- Closes the rear of a servo motor over its encoder and carries the feedback connector.
- Datum: sealing face on the rear bracket, and the shaft axis.
- Bracket: a 94.6 mm recess, 1 mm deep, centres the cover. A gasket of 90 mm lies in a 91 mm recess inside it. Four M4 threads on a 76 mm circle at 45°.
- Encoder with folded harness: keep 60 mm diameter free to 34 mm behind the datum, and 67 mm at the left and right for the first 4 mm.
- Connector, facing up: plate 31 mm square, body 22 mm across and contacts reaching 11 mm below the plate, four M3 screws on a 24.6 mm square. It has a round gasket, 30 mm outside and 1 mm thick. Its seat may stand up to 70 mm above the axis. A 14-way plug on the harness must drop through.
- Room: 55 mm to the rear.
- Coolant mist and dust, IP54. The joints must also earth the cover.
- 3,000 a year.

A thin box with a side opening, screw bosses and a raised connector seat suits pressure die casting in A380. One slide forms the side opening. The walls are about 3 mm thick and drafted, and only the two sealing faces are milled.

The body is an octagon, 81 mm across flats and 39 mm long, which leaves 36 mm of depth inside for the encoder and its wires. It grows out of a 94 mm ring that fits the bracket's recess. The ring's edge lands on metal outside the gasket, so the screws cannot crush the rubber.

The connector block rises to 64 mm. Contacts that hang 11 mm below it still end 12 mm above the octagon's flat, so the wires can spread there. Its 26.5 mm opening passes the plug, and the gasket lies in a recess 0.8 mm deep. The block is 34 mm wide: enough for the 31 mm plate, while wider corners would be too thick to cast well. The M4 heads sit in pockets 2 mm deep.

CAD program (CadQuery, mm):

```python
"""Encoder cover."""

import math
import cadquery as cq

PITCH = {2: 0.4, 3: 0.5, 4: 0.7, 5: 0.8, 6: 1.0}  # ISO metric coarse
CLEAR = {2: 2.4, 3: 3.4, 4: 4.5}  # ISO 273 medium
DRILL_POINT = 140
DRAFT = 1  # degrees, outside faces
CORE_DRAFT = 2  # degrees, inside faces
GASKET_GAP = 0.8
FLANGE_T = 14
PAD_H = 2
FRAME_L = 92
FRAME_Z = -FLANGE_T - PAD_H
BRACKET_Z = FRAME_Z - FRAME_L
PLATE_T = 5
BOSS_L = 11
SCREW_BOSS_D = 9
BOSS_Z = BRACKET_Z - PLATE_T - BOSS_L
COVER_L, COVER_SUNK, COVER_WALL = 39, 1, 3
COVER_RING_D, COVER_RING_L, COVER_RING_R = 94, 9, 3
COVER_FLATS, COVER_CORNER, COVER_EDGE_R, COVER_BLEND_R = 81, 18, 2, 2
COVER_MOUTH_D, COVER_MOUTH_L = 85, 5.5
COVER_PCD, HEAD_POCKET_W, HEAD_POCKET_DEEP = 76, 8.6, 2
BLOCK_L, BLOCK_Y, BLOCK_SET_BACK = 35.5, 64, 1.3
BLOCK_W = 34  # no wider, or its corners are too thick to die-cast
BLOCK_THREAD = 8.5
DIE_STOCK = 0.5
COVER_Z = BOSS_Z + COVER_SUNK
SHELL_HOLES = 24.6
SHELL_WAY_D = 26.5
SHELL_RECESS_D = 30.4
SIGNAL_Z = COVER_Z - BLOCK_SET_BACK - BLOCK_L / 2


def polar(radius, degrees):
    return radius * math.cos(math.radians(degrees)), radius * math.sin(math.radians(degrees))


def circle_of(pcd, count, start=0):
    return [polar(pcd / 2, start + 360 * k / count) for k in range(count)]


def square_of(spacing):
    return [(sx * spacing / 2, sy * spacing / 2) for sx, sy in ((1, 1), (-1, 1), (-1, -1), (1, -1))]


def slope(degrees):
    return math.tan(math.radians(degrees))


COVER_HOLES = circle_of(COVER_PCD, 4, 45)


def half_section(points):
    """A half section for revolving about Z, from (radius, z)."""
    return cq.Workplane("XZ").polyline(points).close()


def drill_depth(size, thread):
    """Full-diameter depth of the tapping hole under a thread of that depth."""
    return thread + 2 * PITCH[size]


def blind_thread(size, thread):
    """A tapped blind hole from z = 0 downward, with its tapping hole and the drill's point."""
    core, deep = (size - PITCH[size]) / 2, drill_depth(size, thread)
    return half_section([(0, 0), (size / 2, 0), (size / 2, -thread), (core, -thread), (core, -deep),
                         (0, -deep - core / slope(DRILL_POINT / 2))]).revolve()


def upright(y):
    """The plane at height y whose normal is +Y; its own y runs along -Z."""
    return cq.Plane(origin=(0, y, 0), xDir=(1, 0, 0), normal=(0, 1, 0))


def octagon(flats, corner, radius):
    return (
        cq.Sketch()
        .rect(flats, flats)
        .vertices().chamfer(corner)
        .reset()
        .vertices().fillet(radius)
        .reset()
    )


def cover_outside():
    """The cover's outer body; its origin lies in its sealing face."""
    ring, lean = COVER_RING_D / 2, slope(DRAFT)
    shoulder = ring - COVER_RING_L * lean
    shell = (
        cq.Workplane("XY", origin=(0, 0, -BLOCK_SET_BACK))
        .placeSketch(octagon(COVER_FLATS, COVER_CORNER, 4))
        .extrude(BLOCK_SET_BACK - COVER_L, taper=DRAFT)
        .faces("<Z").edges().fillet(COVER_EDGE_R)
    )

    # from the ring's shoulder up the flats; it runs out toward the corners
    blend = (
        cq.Workplane("XY", origin=(0, 0, -COVER_RING_L))
        .circle(2 * ring)
        .extrude(COVER_RING_L)
        .union(shell)
        .edges(cq.selectors.BoxSelector(
            (-COVER_FLATS, -COVER_FLATS, -COVER_RING_L - 0.1),
            (COVER_FLATS, COVER_FLATS, -COVER_RING_L + 0.1), boundingbox=True))
        .fillet(COVER_BLEND_R)
        .intersect(half_section([
            (0, -COVER_RING_L / 2), (shoulder - COVER_RING_R, -COVER_RING_L / 2),
            (shoulder - COVER_RING_R - 1, -COVER_RING_L - 2 * COVER_BLEND_R),
            (0, -COVER_RING_L - 2 * COVER_BLEND_R)]).revolve())
    )

    half, end = BLOCK_W / 2, -BLOCK_SET_BACK - BLOCK_L
    block = (
        cq.Workplane("XZ", origin=(0, BLOCK_Y + DIE_STOCK, 0))
        .polyline([(half, -BLOCK_SET_BACK), (-half, -BLOCK_SET_BACK),
                   (-half + BLOCK_L * lean, end), (half - BLOCK_L * lean, end)])
        .close()
        .extrude(BLOCK_Y / 2)
        .edges("|Y").edges("<Z").fillet(COVER_EDGE_R + 1)
    )

    # the blend from the block's sides into the top flat
    foot = (
        cq.Workplane("XY")
        .box(COVER_FLATS, COVER_FLATS / 4, 3 * COVER_L)
        .translate((0, -COVER_FLATS / 8, 0))
        .rotate((0, 0, 0), (1, 0, 0), -DRAFT)
        .translate((0, COVER_FLATS / 2, -BLOCK_SET_BACK))
        .union(block)
        .edges(cq.selectors.BoxSelector(
            (-BLOCK_W, COVER_FLATS / 2 - 1, -COVER_L),
            (BLOCK_W, COVER_FLATS / 2 + 1, 0), boundingbox=True))
        .fillet(COVER_BLEND_R)
        .intersect(
            cq.Workplane("XY")
            .box(BLOCK_W + 2 * COVER_BLEND_R + 1, 3 * COVER_BLEND_R, BLOCK_L - COVER_RING_L / 2,
                 centered=(True, True, False))
            .translate((0, COVER_FLATS / 2, end)))
    )

    outside = (
        half_section([(0, DIE_STOCK), (ring - 0.05, DIE_STOCK), (ring, 0),
                      (shoulder, -COVER_RING_L), (0, -COVER_RING_L)])
        .revolve()
        .faces("<Z").edges().fillet(COVER_RING_R)
    )
    for body in (shell, blend, block, foot):
        outside = outside.union(body)

    # the screws' heads lie in pockets that are open to the side
    pockets = (
        cq.Workplane("XY", origin=(0, 0, HEAD_POCKET_DEEP - COVER_L))
        .polarArray((COVER_PCD + HEAD_POCKET_W) / 2, 45, 360, len(COVER_HOLES))
        .slot2D(2 * HEAD_POCKET_W, HEAD_POCKET_W)
        .extrude(-2 * HEAD_POCKET_DEEP, taper=-3 * CORE_DRAFT)
    )
    return outside.cut(pockets)


def screw_bosses(width, deep, draft):
    """The four screw bosses, open to the side and wider toward the cover's floor."""
    return (
        cq.Workplane("XY", origin=(0, 0, DIE_STOCK))
        .polarArray(COVER_PCD / 2 + SCREW_BOSS_D / 2, 45, 360, len(COVER_HOLES))
        .slot2D(SCREW_BOSS_D + width, width)
        .extrude(-(deep + DIE_STOCK), taper=-draft)
    )


def cover_room():
    """What the die's core leaves hollow, round the four screw bosses."""
    deep = COVER_L - COVER_WALL
    room = (
        cq.Workplane("XY", origin=(0, 0, DIE_STOCK))
        .placeSketch(octagon(COVER_FLATS - 2 * COVER_WALL + 0.5, COVER_CORNER - 1.5, 3))
        .extrude(-(deep + DIE_STOCK), taper=1.5 * DRAFT)
        .cut(screw_bosses(SCREW_BOSS_D, deep, 1.5 * DRAFT))
        .faces("<Z").edges().fillet(1)
    )
    mouth = (
        cq.Workplane("XY", origin=(0, 0, DIE_STOCK))
        .circle(COVER_MOUTH_D / 2)
        .extrude(-(COVER_MOUTH_L + DIE_STOCK), taper=2 * CORE_DRAFT)
        .cut(screw_bosses(SCREW_BOSS_D + 1, COVER_MOUTH_L, 2 * CORE_DRAFT))
    )
    return room.union(mouth)


def cover_lead_way():
    """What the die's slide leaves hollow in the connector block."""
    return (
        cq.Workplane(upright(BLOCK_Y + DIE_STOCK))
        .center(0, COVER_Z - SIGNAL_Z)
        .circle(SHELL_WAY_D / 2)
        .extrude(-(BLOCK_Y - COVER_FLATS / 2 + 2 * COVER_WALL), taper=1.5 * DRAFT)
    )


def cover_pins():
    """The cored holes for the cover's screws: a pin from each half of the die."""
    waist, middle, seat = CLEAR[4] / 2, -COVER_L / 2, HEAD_POCKET_DEEP - COVER_L
    pin = half_section([(0, DIE_STOCK), (waist + (DIE_STOCK - middle) * slope(1.5 * DRAFT), DIE_STOCK), (waist, middle),
                        (waist + (middle - seat) * slope(1.5 * DRAFT), seat), (0, seat)]).revolve()
    return [pin.translate((x, y, 0)) for x, y in COVER_HOLES]


def cover_casting():
    casting = cover_outside()
    for hollow in (cover_room(), cover_lead_way(), *cover_pins()):
        casting = casting.cut(hollow)
    return casting


# the sealing face and the connector's face are machined flat
cover = cover_casting().intersect(
    cq.Workplane("XY")
    .box(2 * COVER_RING_D, 2 * BLOCK_Y, 2 * COVER_L)
    .translate((0, 0, -COVER_L))
)
cover = cover.cut(
    cq.Workplane(upright(BLOCK_Y))
    .center(0, COVER_Z - SIGNAL_Z)
    .circle(SHELL_RECESS_D / 2)
    .extrude(-GASKET_GAP)
)
thread = blind_thread(3, BLOCK_THREAD).val()
for x, y in square_of(SHELL_HOLES):
    place = upright(BLOCK_Y).location * cq.Location((x, y + COVER_Z - SIGNAL_Z, 0))
    cover = cover.cut(cq.Workplane(obj=thread.moved(place)))

result = cover
```
